In a metronome this wheel is stopped and released by the pendulum, and must give exactly 24 beats a turn so that bell cams on the same arbor stay in step. It sits on a 4 mm seat with a flat 1.5 mm from the axis; a 2 mm steady pin passes 6 mm from the axis, opposite the flat. The pendulum's staff crosses 19 mm above the arbor, at right angles. It carries two blades 1 mm thick, whose locking faces stand 2.2 mm to either side of the arbor and are to be met 2.34 mm below the staff's axis. The wheel's top moves toward those faces. When a tooth locks, its leading corner is 82.5° from the flat's direction, counted the way the wheel turns. Another arbor, 5.94 mm thick, lies 20.7 mm away. Torque is 0.7 to 1.1 N mm, and 29 if the key is forced. Yearly need: 2,000.

Two blades take turns, so each tooth gives two beats and 24 beats need 12 teeth. The locking points, 2.2 mm out and 16.66 mm up, give a tip radius of 16.8 mm, which also passes the neighbouring arbor with 0.9 mm to spare.

The wheel is cut from 0.8 mm brass sheet. Teeth, keyed hole and steady-pin hole come from one cut, so the timing to the cams needs no adjustment.

The teeth's leading faces are undercut by about 16°, so only the tip corner touches a blade. The tip is 0.65 mm long and passes easily through the 3.4 mm between the blades. The teeth are 2.2 mm deep.

The wheel starts and stops at every beat, so four 7.4 mm holes take out weight and leave a rim of about 2 mm. The steady-pin hole is 2.2 mm wide: the pin goes in freely and is held elsewhere.

CAD program (CadQuery, mm):

```python
"""Escape wheel."""

from math import cos, radians, sin, sqrt
import cadquery as cq

ESCAPE_TEETH, ESCAPE_R, ESCAPE_ROOT, ESCAPE_T = 12, 16.8, 14.6, 0.8
BEAT = 180 / ESCAPE_TEETH  # degrees of the escape wheel
SEAT_D = 4
SEAT_FLAT = 1.5
STEADY_R = 6
STEADY_D = 2
STEADY_PLAY = 0.2


def polar(r, angle):
    return r * cos(radians(angle)), r * sin(radians(angle))


def toothed(teeth, *corners):
    """A wheel's outline from one tooth's corners, each a radius and an angle."""
    points = [polar(r, angle + 360 * k / teeth) for k in range(teeth) for r, angle in corners]
    return cq.Workplane("XY").polyline(points).close()


def keyhole():
    """The hole that keys a wheel to the flat of a 4 mm seat."""
    r = SEAT_D / 2 + 0.05
    flat = SEAT_FLAT + 0.05
    half = sqrt(r**2 - flat**2)
    return (
        cq.Workplane("XY")
        .moveTo(flat, -half)
        .lineTo(flat, half)
        .threePointArc((-r, 0), (flat, -half))
        .close()
    )


lock = 90 - BEAT / 2
wheel = (
    toothed(ESCAPE_TEETH, (ESCAPE_ROOT, lock - 8.5), (ESCAPE_R, lock - 2.2), (ESCAPE_R, lock), (ESCAPE_ROOT, lock - 2.5))
    .extrude(ESCAPE_T)
    .cut(keyhole().extrude(ESCAPE_T))
    .cut(cq.Workplane("XY").polarArray(8.8, 45, 360, 4).circle(3.7).extrude(ESCAPE_T))
    .cut(cq.Workplane("XY").center(-STEADY_R, 0).circle((STEADY_D + STEADY_PLAY) / 2).extrude(ESCAPE_T))
)

result = wheel
```
